- Carries the slung load of a cargo drone from one central lifting eye out to the airframe.
- Above it: a flat plate with four M8 through bolts on a 200 mm square, and a 30 mm central hole that must be covered against spray.
- Below it: an M12 eye bolt on the centre line, with 20.5 mm of thread. A 6 mm thick M12 nut locks it from above, inside the plate's hole.
- Load: 50 kg, 490 N downward, with swing and gusts on top.
- Outdoors, in rain.
- Quantity: 50 a year.

Four bolts round one eye suggest a cross, which puts metal only along the load's path. I laser-cut it from 12 mm 6061-T6 and anodise it. The arms are 20 mm wide and run along the square's diagonals.

Each bolt takes 122 N. Where the arm reaches its plain width, 45 mm from the centre, the moment is 122 x 96 = 11.7 N m and the stress 24 MPa. That leaves ample room for swing and gusts.

Radii of 35 mm between the arms widen the middle, so solid metal reaches at least 28 mm from the centre and covers the 30 mm hole. The eye's thread is tapped right through. Plate and nut together take 18 mm of the 20.5 mm thread, so the nut is fully engaged. The four bolt holes are 9 mm.

The part in OpenSCAD (millimetres):

```openscad
// Load spider. Leads the load from the eye bolt into the four bolts of the plate above

$fn = 192;

eps = 0.01;

CORNERS = [[1, 1], [-1, 1], [-1, -1], [1, -1]];
DIAGONALS = [45, 135];
CLEAR_M8 = 9;
EYE_BOLT = 12;
LOAD_SQUARE = 200;
SPIDER_T = 12;
SPIDER_ARM = 20;
SPIDER_HUB = 70;
LOAD_BOLTS = [for (c = CORNERS) c * LOAD_SQUARE / 2];

module slot(length, width) {
    hull()
        for (side = [-1, 1])
            translate([side * length / 2, 0])
                circle(d = width);
}

module plan() {
    // fillets the inner corners where the arms cross
    offset(r = -SPIDER_HUB / 2)
        offset(delta = SPIDER_HUB / 2)
            for (angle = DIAGONALS)
                rotate(angle)
                    slot(LOAD_SQUARE * sqrt(2), SPIDER_ARM);
}

module through_hole(d) {
    translate([0, 0, -eps])
        cylinder(d = d, h = SPIDER_T + 2 * eps);
}

difference() {
    linear_extrude(SPIDER_T)
        plan();

    through_hole(EYE_BOLT);
    for (p = LOAD_BOLTS)
        translate(p)
            through_hole(CLEAR_M8);
}
```
